Two folding blades swing on shoulder screws in a drone's propeller hub. This part holds the upper ends of those screws, which would otherwise stand free. Datum: the rotor's axis, on top of the hub's block.

- The block is 28 mm square. Four M4 screws pass through it on a 25 mm circle, at 45° to the blades' line.
- The shoulder screws stand at ±28 mm, 5.98 mm in diameter. Their shoulders start 16 mm below the datum and are 20 mm long. An M5 lock nut is drawn down on each shoulder's end.
- At 4,400 rpm each blade pulls outward with 2.5 kN, midway between hub and cap.
- The screws may not rattle in their holes.
- The part turns with the rotor, so it must be symmetrical.
- Spray mist. 720 a year.

Because the blades pull midway between hub and cap, the cap gets half: 1.25 kN at each end, in opposite directions. It is a flat link in tension, so I cut it from sheet by laser.

The shoulders end 4 mm above the block. A 4 mm cap is flush with them, and the nuts stop there without clamping the blades. At that thickness a screw bears on 6 x 4 mm, or 52 MPa. The narrowest section, beside the 12 mm centre hole, is 16 x 4 mm and sees 20 MPa. Both are low for 6061-T6.

The outline is 80 x 28 mm with 12 mm corners, which leaves 12 mm from each pivot to the end. The laser's edge is too rough for a close fit, so the two 6 mm holes are reamed in a jig. The four clamping holes are 4.5 mm.

CAD program (FreeCAD, mm):

```python
"""Prop cap."""

import FreeCAD as App
import Part
from FreeCAD import Vector
from math import cos, radians, sin

CLEAR = {3: 3.4, 4: 4.5, 5: 5.5, 6: 6.6}  # clearance holes
PROP_PCD = 25
BLADE_X = 28
HUB_W = 28
HUB_CAP_T = 4
SHOULDER_D = 6


def barrel(d, start, end, spots=((0, 0),)):
    """Round bosses from start to end."""
    return [Part.makeCylinder(d / 2, end - start, Vector(x, y, start)) for x, y in spots]


def slab(w, h, start, end, r):
    """Rectangular boss with corners of radius r."""
    box = Part.makeBox(w, h, end - start, Vector(-w / 2, -h / 2, start))
    corners = [e for e in box.Edges if e.BoundBox.ZLength > (end - start) / 2]
    return box.makeFillet(r, corners)


def polar(r, angle):
    return r * cos(radians(angle)), r * sin(radians(angle))


def pair(pitch, y=0):
    return [(-pitch / 2, y), (pitch / 2, y)]


PROP_SPOTS = [polar(PROP_PCD / 2, 45 + 90 * k) for k in range(4)]


def yoke(thickness):
    return slab(2 * BLADE_X + HUB_W - 4, HUB_W, 0, thickness, r=HUB_W / 2 - 2)


cap = yoke(HUB_CAP_T)
holes = barrel(CLEAR[4], 0, HUB_CAP_T, PROP_SPOTS)
holes += barrel(SHOULDER_D, 0, HUB_CAP_T, pair(2 * BLADE_X))
holes += barrel(12, 0, HUB_CAP_T)
cap = cap.cut(holes)

result = cap
Part.show(result)
```
